This part closes the cable opening in the rear wall of a sewer crawler's body and carries its two connectors and the tether's anchor. Measured from the body's rear face and the axle height, the opening is 36 mm wide and runs from 12 below to 20 above, with M4 threads 29 mm each side of centre at 14 below and 22 above. An M16 x 1.5 tether socket faces rearward, 4 mm above axle height. A 17-pin socket faces up, 13 mm behind the body, with a 14.3 mm stem 6.5 mm long, a 25 mm square flange and M3 screws on an 18 mm square. The anchor, a 5 mm plate with two M6 screws 24 mm apart, hangs underneath and pulls rearward with 1.5 kN. Outside is sewage, inside is gas at 0.5 bar; 200 are needed a year.

Two sockets, an anchor and a gas-tight face on one small part mean threads and seats from four sides, so I mill it from a 6061 block, 72 x 56 x 26 mm, and hard anodise it. A pocket behind the opening gives the wires room to turn up to the second socket. It leaves a 6 mm rear wall for the M16 thread.

The top stays 12 mm thick and the bottom 15 mm. The M3 and M6 holes can then end blind, and no screw opens a path for water. The O-ring groove, 2.7 x 1.5 mm, runs round the opening inside the four M4 screws.

The anchor pulls below the lower screws and tries to open the joint there. Tipping about the top edge, each lower M4 takes about 0.9 kN, or 104 MPa. Their heads sit in 8 mm counterbores on 5 mm of metal, so short screws do.

The part in FreeCAD (millimetres):

```python
"""Rear cap."""

import FreeCAD as App
import Part
from FreeCAD import Vector

X = Vector(1, 0, 0)
Z = Vector(0, 0, 1)
SIDES = (1, -1)  # left, right
PITCH = {2: 0.4, 2.5: 0.45, 3: 0.5, 4: 0.7, 5: 0.8, 6: 1, 8: 1.25, 10: 1.5}
CLEARANCE = {2: 2.4, 2.5: 2.9, 3: 3.4, 4: 4.5, 5: 5.5, 6: 6.6}
REAR_CAP_T, REAR_CAP_HALF, REAR_CAP_Z = 26, 36, (-24, 32)
LIFT_SOCKET_AT = (-REAR_CAP_T / 2, 0, REAR_CAP_Z[1])
SOCKET_BORE = 14.5
SOCKET_HOLES = [(a * 9, b * 9) for a in SIDES for b in SIDES]
SOCKET_SCREWS = [(LIFT_SOCKET_AT[0] + x, y) for x, y in SOCKET_HOLES]
PORT_HALF, PORT_Z = 18, (-12, 20)
REAR_CAP_SCREWS = [(s * 29, z) for z in (-14, 22) for s in SIDES]
ANCHOR_SCREWS = [(-REAR_CAP_T / 2, s * 12) for s in SIDES]


def both(half):
    return (-half, half)


def grown(span, by):
    return (span[0] - by, span[1] + by)


def block(ys, zs, xs, r):
    """A box whose edges along X have radius r."""
    box = Part.makeBox(xs[1] - xs[0], ys[1] - ys[0], zs[1] - zs[0], Vector(xs[0], ys[0], zs[0]))
    along_x = [e for e in box.Edges if e.BoundBox.YLength < 0.01 and e.BoundBox.ZLength < 0.01]
    return box.makeFillet(r, along_x)


def drilled(part, spots, way, d, depth):
    return part.cut([Part.makeCylinder(d / 2, depth, Vector(*spot), way) for spot in spots])


def tapped(part, spots, way, m, depth):
    """Blind threads, with the core hole two pitches deeper."""
    part = drilled(part, spots, way, m, depth)
    return drilled(part, spots, way, m - PITCH[m], depth + 2 * PITCH[m])


def seal_groove(part, ys, zs, r, width, xs):
    """A groove along a rounded rectangle."""
    outer = block(grown(ys, width / 2), grown(zs, width / 2), xs, r + width / 2)
    inner = block(grown(ys, -width / 2), grown(zs, -width / 2), xs, r - width / 2)
    return part.cut(outer.cut(inner))


def at_z(spots, z):
    return [(x, y, z) for x, y in spots]


def at_x(spots, x):
    return [(x, y, z) for y, z in spots]


REAR_CAP_SEAL = (both(PORT_HALF + 4), grown(PORT_Z, 4), 10)

cap = block(both(REAR_CAP_HALF), REAR_CAP_Z, (-REAR_CAP_T, 0), 6)
cap = cap.cut(block(both(PORT_HALF), (PORT_Z[0] + 3, PORT_Z[1]), (6 - REAR_CAP_T, 0), 6))
cap = seal_groove(cap, *REAR_CAP_SEAL, 2.7, (-1.5, 0))
cap = drilled(cap, at_x(REAR_CAP_SCREWS, 0), -X, CLEARANCE[4], REAR_CAP_T)
cap = drilled(cap, at_x(REAR_CAP_SCREWS, -5), -X, 8, REAR_CAP_T)
cap = drilled(cap, [(-REAR_CAP_T, 0, 4)], X, 16, 6)  # M16 x 1.5 of the tether socket
cap = drilled(cap, [LIFT_SOCKET_AT], -Z, SOCKET_BORE, REAR_CAP_Z[1] - PORT_Z[1])
cap = tapped(cap, at_z(SOCKET_SCREWS, REAR_CAP_Z[1]), -Z, 3, 5.3)  # they clock the 17-pin socket
cap = tapped(cap, at_z(ANCHOR_SCREWS, REAR_CAP_Z[0]), Z, 6, 8.6)

result = cap.removeSplitter()
Part.show(result)
```
